Turntable for a laser distance sensor, 300 rpm, 0.002 N m. Datum: top of the fixed base on the axis of rotation, mm.
- Bearing: 37 outside, 7 wide, z 2.5 to 9.5; its outer ring turns with this part.
- Drive: 1.5 round rubber belt at z 7.5, from a pulley of 4 groove radius, 48 away. The motor turns at 1750 rpm.
- Light gate on the base: slot from radius 24.6 to 27.3, z 0.7 to 3.1. It must read speed, and one zero mark per turn.
- Receiving coil: 20.6 across, z 10 to 11.5, fixed to this part; its two wires go up to the sensor.
- Sensor, 24 g: underside at z 13.5, screw lugs at (±19, 8), z 19, for 2.2 screws.
- A hood of 28.15 inner radius is bonded on.
- Deck opening: radius 31.

Dusty room air. 50,000 a year.

Everything that turns meets here, so one ABS moulding holds bearing, belt, vanes and sensor on the same axis.

A 2 mm platter carries the sensor on two posts 5.5 mm high. Its rim, 28.1 mm in radius, seats the hood. The coil is bonded underneath, and its wires pass through a 6 mm hole in the middle.

An inner ring takes the bearing with a gap for adhesive all round, 0.12 mm at the seat and 0.2 mm near the mouth, so a jig rather than the moulding sets the centre. An outer ring has the belt groove, 27 mm in radius at its root. With half the belt's thickness added, the ratio is 27.75 / 4.75 = 5.8, and 1750 rpm becomes 300. Two mould slides form the groove.

Below this ring hang 15 vanes, 1.1 mm thick, with 0.8 mm free on either side in the gate. Fourteen are 12° wide; the fifteenth is 6° and marks zero.

CAD program (CadQuery, mm):

```python
"""Lidar rotor. The brief's datum, the top of the fixed base, lies at z 57.5 here."""

import math
import cadquery as cq

DRAFT = 0.6
WALL = 2.0
SMALL_PILOT = 1.75
ROTOR_R = 29.6
VANES = 15
LIDAR_BEARING_Z = 60
PLATTER_Z = 71
BELT_Z = 65
BELT_ROOTS = (27, 4)
HEAD_SCREWS = [(19, 8), (-19, 8)]


def polar(r, angle):
    return (r * math.cos(math.radians(angle)), r * math.sin(math.radians(angle)))


def bore(d, places, start, end):
    """A deep hole with half a degree of draft, d across at half its depth."""
    mouth = d + abs(end - start) * math.tan(math.radians(0.5))
    return cq.Workplane("XY", origin=(0, 0, start)).pushPoints(places).circle(mouth / 2).extrude(end - start, taper=0.5)


under, seat, root, pitch = PLATTER_Z - WALL, LIDAR_BEARING_Z + 7, BELT_ROOTS[0], 360 / VANES

# (radius, z)
profile = [
    (3, under), (17.1, under), (17.2, seat), (18.62, seat), (18.7, LIDAR_BEARING_Z + 0.3), (18.95, LIDAR_BEARING_Z),
    (20.4, LIDAR_BEARING_Z), (20.6, under), (25.1, under), (25.3, 61), (root + 0.9, 61),
    (root + 0.9, BELT_Z - 1.3), (root, BELT_Z - 0.5), (root, BELT_Z + 0.5), (root + 0.9, BELT_Z + 1.3), (root + 0.9, under),
    (ROTOR_R - 1.5, under), (ROTOR_R - 1.5, PLATTER_Z), (3, PLATTER_Z),
]
rotor = cq.Workplane("XZ").polyline(profile).close().revolve(360, (0, 0, 0), (0, 1, 0))

# vanes for the light gate; the narrow one is the scan's zero
vanes = cq.Workplane("XY", origin=(0, 0, 61))
for k in range(VANES):
    a0, a1 = k * pitch, (k + (0.5 if k else 0.25)) * pitch
    mid = (a0 + a1) / 2
    vanes = (
        vanes.moveTo(*polar(25.4, a0))
        .lineTo(*polar(26.5, a0))
        .threePointArc(polar(26.5, mid), polar(26.5, a1))
        .lineTo(*polar(25.4, a1))
        .threePointArc(polar(25.4, mid), polar(25.4, a0))
        .close()
    )
rotor = rotor.union(vanes.extrude(58.7 - 61))

bosses = cq.Workplane("XY", origin=(0, 0, PLATTER_Z)).pushPoints(HEAD_SCREWS).circle(4.8 / 2).extrude(5.5, taper=DRAFT)
rotor = rotor.union(bosses).cut(bore(SMALL_PILOT, HEAD_SCREWS, PLATTER_Z + 5.5, PLATTER_Z))

result = rotor
```
